The rectifier diodes of a servo drive sit on a board that faces the housing's rear wall, and their heat, about 6 W, has to reach that wall. Design the piece that carries it across.

Datum: the wall's inner face and the centre of the diode group. The board's face is 34.5 mm from the wall, and the diodes stand 2.0 to 2.6 mm high on it. A bought insulating pad, 25 × 25 × 3 mm and tacky, goes between diodes and bridge; it must be pressed in by 0.5 to 1.1 mm. The wall has two M3 threads, 7 mm to either side of the centre and 4.3 mm deep. A resistor's body starts 13.4 mm below the centre, and its foot 15.1 mm to one side. The drive vibrates and runs at up to 80 °C. Quantity: 3,000 a year.

Length is the size that matters. With a mean diode of 2.3 mm and the pad pressed to 2.2 mm, 34.5 − 2.3 − 2.2 leaves 30.0 mm. The lowest diode then presses the pad 0.5 mm and the highest 1.1 mm.

The section is 25 × 25 mm, which backs the pad except over the two screw holes and clears the resistor's body by 0.9 mm. In 6061, taken at its smallest section, the bridge's resistance is 0.030 / (167 × 0.000565) = 0.32 K/W, so 6 W costs about 2 K.

Square bar already has the section. It is sawn, faced at both ends for length and contact, and drilled.

The screw heads must not touch the pad, so they sit in 6.2 mm counterbores 15.5 mm deep. The remaining 14.5 mm of grip suits an M3 × 18 screw, which enters the wall by 3.5 mm and does not bottom in the 4.3 mm thread.

CAD program (CadQuery, mm):

```python
"""Heat bridge."""

import cadquery as cq

CLEAR = {2.5: 2.9, 3: 3.4, 4: 4.5}
AMP_LENGTH = 71
AMP_BACK = 7
STACK_X = -29.5
BRIDGE = 25
BRIDGE_GRIP = 14.5
BRIDGE_BORE = 6.2
DIODE_HEIGHT = 2.3
GAP_PAD_PRESSED = 2.2
BRIDGE_LENGTH = round(STACK_X - DIODE_HEIGHT - GAP_PAD_PRESSED - (AMP_BACK - AMP_LENGTH), 1)
BRIDGE_HOLES = [(side * 7, 0) for side in (1, -1)]

bridge = (
    cq.Workplane("XY")
    .box(BRIDGE, BRIDGE, BRIDGE_LENGTH, centered=(True, True, False))
    .faces(">Z")
    .workplane()
    .pushPoints(BRIDGE_HOLES)
    .cboreHole(CLEAR[3], BRIDGE_BORE, BRIDGE_LENGTH - BRIDGE_GRIP)
)

result = bridge
```
